On the right shin of a walking robot, the ankle's servo sits in a tube that stands diagonally behind the shin. This part joins that tube to the shin. Heights are below the knee axis.

- Shin: 25.4 mm square tube, on this part's left. M3 screws pass through it at 128 and 206 mm, on its centre line, with their nuts on the far side.
- Servo tube: 25.4 mm square, directly behind this part, from 102 to 232 mm. It has M3 threads at 114 and 220 mm, on its centre line.
- The servo's rod pulls or pushes vertically with up to 330 N, when stalled at the end of travel, and up to 41 mm behind the shin's centre line.
- All four screws must go in from this part's side, with a hand driver.
- Indoor use; one a year.

The two neighbours meet this part on adjacent faces, one to the left and one behind. A length of the same 25.4 mm square 6063 tube offers both faces and keeps all three in line. It is sawn to 130 mm, level with the servo tube at both ends, then drilled and deburred.

Each screw clamps one wall only, with its head inside the tube. Opposite each 3.4 mm screw hole is an access hole for head and driver: 6 mm for the shin's screws and 11 mm for the servo tube's. The two pairs are 14 mm apart in height, so their heads do not meet.

The shin's screws are 78 mm apart. The rod's 330 N × 41 mm puts 173 N sideways on each, besides 165 N of direct load, together 239 N. In the wall that is 239 / (3 × 1.2) = 66 MPa, well within 6063-T6.

The part in build123d (millimetres):

```python
"""Front calf."""

from build123d import *

TUBE = 25.4
HALF = TUBE / 2
WALL = 1.2
CLEAR_M3 = 3.4
RIVET_HOLE = 5
RIVET_NUT_HEAD, RIVET_NUT_HT = 6, 0.5
CALF_TOP, CALF_LENGTH, CALF_BOLT_IN, CALF_SCREW_IN = 102, 130, 12, 26
CALF_BOLT_ACCESS_D, CALF_SCREW_ACCESS_D = 11, 6
UP = (Align.CENTER, Align.CENTER, Align.MIN)
X = Vector(1, 0, 0)
Y = Vector(0, 1, 0)


def one_wall(centre, face, d):
    """A hole in the tube wall that looks along face; centre lies inside the tube, level with it."""
    return (Vector(centre) + face * HALF, -face, d, WALL + 2)


def bolt_holes(centres, inward, d, access_d):
    """A bolt hole in the inner wall, and opposite it a hole for the bolt's head and the driver."""
    return [hole for c in centres for hole in (one_wall(c, -inward, access_d), one_wall(c, inward, d))]


CALF_BOLTS = [(0, 0, -CALF_TOP - down) for down in (CALF_BOLT_IN, CALF_LENGTH - CALF_BOLT_IN)]
CALF_SCREWS = [(0, 0, -CALF_TOP - down) for down in (CALF_SCREW_IN, CALF_LENGTH - CALF_SCREW_IN)]
FRONT_CALF_HOLES = [*bolt_holes(CALF_BOLTS, Y, CLEAR_M3, CALF_BOLT_ACCESS_D), *bolt_holes(CALF_SCREWS, X, CLEAR_M3, CALF_SCREW_ACCESS_D)]


def drill(holes):
    for mouth, way, d, depth in holes:
        with Locations(Plane(mouth, z_dir=way)):
            Cylinder(d / 2, depth, align=UP, mode=Mode.SUBTRACT)
            if d == RIVET_HOLE:  # a countersink for rivet nuts, of which this part has none
                Cone(RIVET_NUT_HEAD / 2, d / 2, RIVET_NUT_HT, align=UP, mode=Mode.SUBTRACT)


def tube_section(plane):
    with BuildSketch(plane) as section:
        Rectangle(TUBE, TUBE)
        Rectangle(TUBE - 2 * WALL, TUBE - 2 * WALL, mode=Mode.SUBTRACT)
    return section.sketch


plane = Plane.XY.offset(-CALF_TOP - CALF_LENGTH)
length = CALF_LENGTH
holes = FRONT_CALF_HOLES

with BuildPart() as tube:
    extrude(tube_section(plane), amount=length)
    drill(holes)

result = tube.part
```
